- Keeps the outer rings of two bearings apart on a pinion shaft in a robot wrist.
- Housing bore: 24 mm, shared by both bearings.
- Rear bearing: 12 x 24 x 6, its rear face at the datum, z = 0.
- Front bearing: needle roller, 12 x 24 x 13, starting at z = 73.
- Both outer rings offer a flat face from 20.4 to 24 mm diameter.
- A 15 mm spacer turns with the shaft inside and must not be touched.
- Axial load: about 130 N at most. The part stands still, in oil.
- Two in each robot, 800 a year.

The length follows from the bearings: 73 − 6 = 67 mm. The wall is the free choice. With 21 mm bore and 23 mm outside, the tube stands wholly on the outer rings' faces. It slides into the 24 mm bore with 0.5 mm all round and clears the turning spacer by 3 mm.

A 1 mm wall is enough. After 0.2 mm chamfers the end face still has about 41 mm², so 130 N gives 130 / 41 = 3 MPa.

Drawn tube is not a stock size at 23 x 1, so the spacer starts as 25 x 2.5 C45 tube. The lathe bores it from 20 to 21 mm, turns the outside from 25 to 23 mm, cuts it to length and chamfers both ends. It needs no hardening or coating, since nothing slides on it and it lives in oil.

CAD program (CadQuery, mm):

```python
"""Outer spacer. Its rear end is z = 0 here, which is z = 6 from the brief's datum."""

import cadquery as cq

LEAD_IN = 0.5  # largest end chamfer; a thin wall gets a fifth of its thickness, here 0.2
B6901_WIDTH = 6
SPUR_FLOOR = 652
SIDE_BEARING_X = 725

bore, outside = 21, 23
width = SIDE_BEARING_X - SPUR_FLOOR - B6901_WIDTH
c = min(LEAD_IN, round((outside - bore) / 2 / 5, 1))

result = (
    cq.Workplane("XY")
    .circle(outside / 2)
    .circle(bore / 2)
    .extrude(width)
    .faces("<Z or >Z")
    .edges()
    .chamfer(c)
)
```
